A hand lever on a pushed glazing machine works its parking brake, and this part holds the lever in place. Take the brake shaft's axis as datum. The lever is 18 mm wide, swings in a vertical plane and carries a 10 mm spring-loaded pin at 130 mm radius. It must lock 15° behind vertical (off) and at 14°, 21° and 28° forward of that (on), and its travel must end 1° beyond the first and last positions. The part stands on the top edge of a 4 mm steel chassis side, 74 mm above the axis, and the lever's near face runs 2 mm outside that side. A hand may pull 200 N at 320 mm radius. Forty are needed a year, for dusty sites.

The pull puts 200 x 320 / 130 = 490 N on the pin, so a laser-cut plate of 10 mm mild steel is ample, and it can be welded straight to the chassis edge along a 108 mm foot. Its outer face must lie flush with the chassis side, and so must the weld, because the lever passes 2 mm away. A square foot would leave no groove for such a weld, and grinding would take nearly all of it away. So the foot's outer edge has a 3 mm bevel at 45°, to be filled and ground flush; the other 1 mm of the chassis edge seats the plate. Four 10.3 mm holes at 130 mm radius take the pin. The three working holes lie 7° apart, which leaves 5.6 mm of metal between them.

Two M10 holes at 95 mm radius take low-head screws that end the travel. With 16 mm heads and an 18 mm lever, they sit 11.3° outside the end positions: 10.3° for contact and 1° of overrun, so that the pin can drop in before the lever stops. A stop sees 200 x 320 / 95 = 670 N. The upper corners are rounded because hands pass there.

The part in build123d (millimetres):

```python
"""Brake sector, drawn flat: the brake shaft's axis is z, x points forward and y up; the face at z = 10 looks toward the lever."""

import math
from build123d import *

SPINE_Z1 = 209
PLATE = 10  # thickness
FOOT_BEVEL = 3  # groove for the weld to the chassis side, ground flush because the lever passes 2 away
STOP_D = 10
STOP_HEAD = 16
PLUNGER_PIN = 10  # pin diameter, hardened, -0.02 to -0.05
INDEX_HOLE = PLUNGER_PIN + 0.3
OVERRUN = 1
BRAKE_Z = 135
BRAKE_LEAN = 15
BRAKE_NOTCHES = (14, 21, 28)
BRAKE_THROW = BRAKE_NOTCHES[-1]
LEVER_W = 18
LEVER_STOP_R = 95
LEVER_LOCK_R = 130
LEVER_CLEAR = math.degrees(math.asin((LEVER_W + STOP_HEAD) / 2 / LEVER_STOP_R)) + OVERRUN
LEVER_OFF, LEVER_ON = 90 + BRAKE_LEAN, 90 + BRAKE_LEAN - BRAKE_THROW
X, Y, Z = (1, 0, 0), (0, 1, 0), (0, 0, 1)


def polar(radius, angle):
    return radius * math.cos(math.radians(angle)), radius * math.sin(math.radians(angle))


def profile(corners, plane=Plane.XY):
    """An outline through corners (u, v) or (u, v, radius)."""
    with BuildSketch(plane) as sketch:
        turn = sum(a[0] * b[1] - a[1] * b[0] for a, b in zip(corners, [*corners[1:], corners[0]]))
        Polygon(*[c[:2] for c in corners][:: 1 if turn > 0 else -1], align=None)
        for u, v, radius in (c for c in corners if len(c) > 2):
            fillet(sketch.vertices().sort_by_distance((u, v, 0))[0], radius)
    return sketch.sketch


def aim(point, way):
    """A place at point whose z points along way."""
    return Location(Plane(origin=point, z_dir=way, x_dir=Y if abs(way[0]) > 0.9 else X))


def holes(diameter, *spots, way=Z):
    """Through holes; a tapped one is drawn at its thread's major diameter."""
    with Locations(*[aim(spot, way) for spot in spots]):
        Hole(diameter / 2)


LEVER_STOPS = [polar(LEVER_STOP_R, LEVER_OFF + LEVER_CLEAR), polar(LEVER_STOP_R, LEVER_ON - LEVER_CLEAR)]

foot, top = SPINE_Z1 - BRAKE_Z, LEVER_LOCK_R + 12
with BuildPart() as sector:
    extrude(profile([(-55, foot), (53, foot), (53, foot + 30, 20), (42, top, 12), (-46, top, 12), (-55, foot + 30, 20)]), amount=PLATE)
    chamfer(sector.edges().group_by(Axis.Z)[-1].sort_by(Axis.Y)[0], FOOT_BEVEL)  # the foot's edge on the lever's side
    holes(STOP_D, *LEVER_STOPS)
    holes(INDEX_HOLE, *[polar(LEVER_LOCK_R, LEVER_OFF - notch) for notch in (0, *BRAKE_NOTCHES)])

result = sector.part
```
